This piece joins a small robot gripper to the robot's wrist. We need 300 a year.

Upper side: ISO 9409-1-50-4-M6, so four M6 screws on a 50 mm circle and a 6 mm pin on the same circle, 45° from a screw, standing out 3 mm. Other robots have four M5 on 50 mm or four M6 on 40 mm. A centring ring with a 12.04 mm pilot, 4 mm long, presses in on the axis.

Lower side: a stem clamp with a 39.5 mm round foot, held by four M4 screws on a 32 mm circle. Its pilot is 17.97 mm across and 1.8 mm long. A 3 mm pin stands out 3.5 mm, 12 mm from the axis and midway between two screws. The 15 mm tubular stem (10 mm bore) ends 2 mm above the foot's face.

All robot screws go in from below, and the foot covers part of the 40 mm circle. Worst load: 8.5 N m of bending.

Three bolt patterns and a flat seat for the clamp have to share one disc, so I turn it from 6061-T6 bar, 63 mm across and 11 mm thick, and drill the screw holes from below.

The twelve counterbores are 11 mm wide and 6.5 mm deep. That sinks a 6 mm high M6 head, so the clamp's foot can lie over the 40 mm pattern, and 4.5 mm of metal stays under the heads. The two patterns on 50 mm are turned 30° apart, which puts their counterbores 12.9 mm between centres and leaves 1.9 mm of wall.

The robot's pin hole partly overlies two counterbores. I make it 3.7 mm deep with a flat bottom, which leaves 0.8 mm; a drill's point would leave only about 0.1 mm.

An 18 mm recess, 2 mm deep, centres the clamp and gives the stem's end a floor to stand on. The 12 mm bore grips the ring's pilot by 0.04 mm. The load is small: 8.5 N m across 50 mm is 170 N at the screws.

CAD program (build123d, mm):

```python
"""Flange."""

import math
from build123d import *

clear_hole = {2: 2.4, 3: 3.4, 4: 4.5, 5: 5.5, 6: 6.6}
dowel_d = 6
pin_d = 3
dowel_play = 0.02
ream_stock = 0.2
drill_point = 140
edge_break = 0.4
clamp_pcd = 32
pilot_d = 18
recess_h = 2
pin_y = 12
pin_depth = 4.5
flange_d = 63
flange_t = 11
flange_bore = 12
outer_pcd, bolt_angle, counterbore_d, counterbore_depth = 50, 60, 11, 6.5  # ISO 9409-1-50-4-M6
dowel_turn = 45
dowel_depth = 3.2
dowel_drill_depth = 3.7
inner_pcd, spare_angle = 40, 30  # spare patterns for other robots: four M6 on 40, four M5 on 50
dowel_angle = bolt_angle + dowel_turn
LOW = (Align.CENTER, Align.CENTER, Align.MIN)


def ring(pcd, start, count=4):
    """Points on a bolt circle."""
    angles = [math.radians(start + k * 360 / count) for k in range(count)]
    return [(pcd / 2 * math.cos(a), pcd / 2 * math.sin(a)) for a in angles]


def rounded_outline(corners, plane=Plane.XY):
    """A sketch through corners (x, y) or (x, y, radius)."""
    with BuildSketch(plane) as sketch:
        with BuildLine():
            Polyline([c[:2] for c in corners], close=True)
        make_face()
        radii = {c[:2]: c[2] for c in corners if len(c) > 2 and c[2]}
        for radius in sorted(set(radii.values())):
            tips = sketch.vertices()
            fillet([tips.sort_by_distance(at)[0] for at in radii if radii[at] == radius], radius)
    return sketch.sketch


def blind_hole(d, depth, thread=0, thread_depth=0):
    """What a drill, and a tap or reamer after it, take out below z = 0."""
    tip = d / 2 / math.tan(math.radians(drill_point / 2))
    mouth = [(thread / 2, 0), (thread / 2, -thread_depth), (d / 2, -thread_depth)] if thread else [(d / 2, 0)]
    with BuildPart() as hole:
        revolve(rounded_outline([(0, 0), *mouth, (d / 2, -depth), (0, -depth - tip)], Plane.XZ), Axis.Z)
    return hole.part


def countersink(d):
    """The lead-in at the mouth of a hole that runs down from z = 0."""
    with BuildPart() as cone:
        Cone(d / 2, d / 2 + edge_break, edge_break, align=(Align.CENTER, Align.CENTER, Align.MAX))
    return cone.part


def reamed_hole(d, depth):
    """A blind dowel hole below z = 0, with its lead-in."""
    return blind_hole(round(d - ream_stock, 1), depth + 1, d, depth) + countersink(d)


m6, m5 = [*ring(outer_pcd, bolt_angle), *ring(inner_pcd, 0)], ring(outer_pcd, spare_angle)
with BuildPart() as flange:
    Cylinder(flange_d / 2, flange_t, align=LOW)
    Cylinder(flange_bore / 2, flange_t, align=LOW, mode=Mode.SUBTRACT)
    Cylinder(pilot_d / 2, recess_h, align=LOW, mode=Mode.SUBTRACT)
    chamfer([e for e in flange.edges().filter_by(GeomType.CIRCLE) if abs(e.arc_center.Z - recess_h) > 0.01], edge_break)
    for size, points in ((6, m6), (5, m5)):
        with Locations(*points):
            Cylinder(clear_hole[size] / 2, flange_t, align=LOW, mode=Mode.SUBTRACT)
            Cylinder(counterbore_d / 2, counterbore_depth, align=LOW, mode=Mode.SUBTRACT)
    with Locations(*ring(clamp_pcd, 45)):
        Cylinder(4 / 2, flange_t, align=LOW, mode=Mode.SUBTRACT)
        add(countersink(4), rotation=(180, 0, 0), mode=Mode.SUBTRACT)
    with Locations((0, pin_y)):
        add(reamed_hole(pin_d + dowel_play, pin_depth), rotation=(180, 0, 0), mode=Mode.SUBTRACT)
    with Locations((*ring(outer_pcd, dowel_angle)[0], flange_t)):  # flat-bottomed, to stay above the counterbores
        Cylinder((dowel_d - ream_stock) / 2, 2 * dowel_drill_depth, mode=Mode.SUBTRACT)
        Cylinder((dowel_d + dowel_play) / 2, 2 * dowel_depth, mode=Mode.SUBTRACT)
        add(countersink(dowel_d + dowel_play), mode=Mode.SUBTRACT)

result = flange.part
```
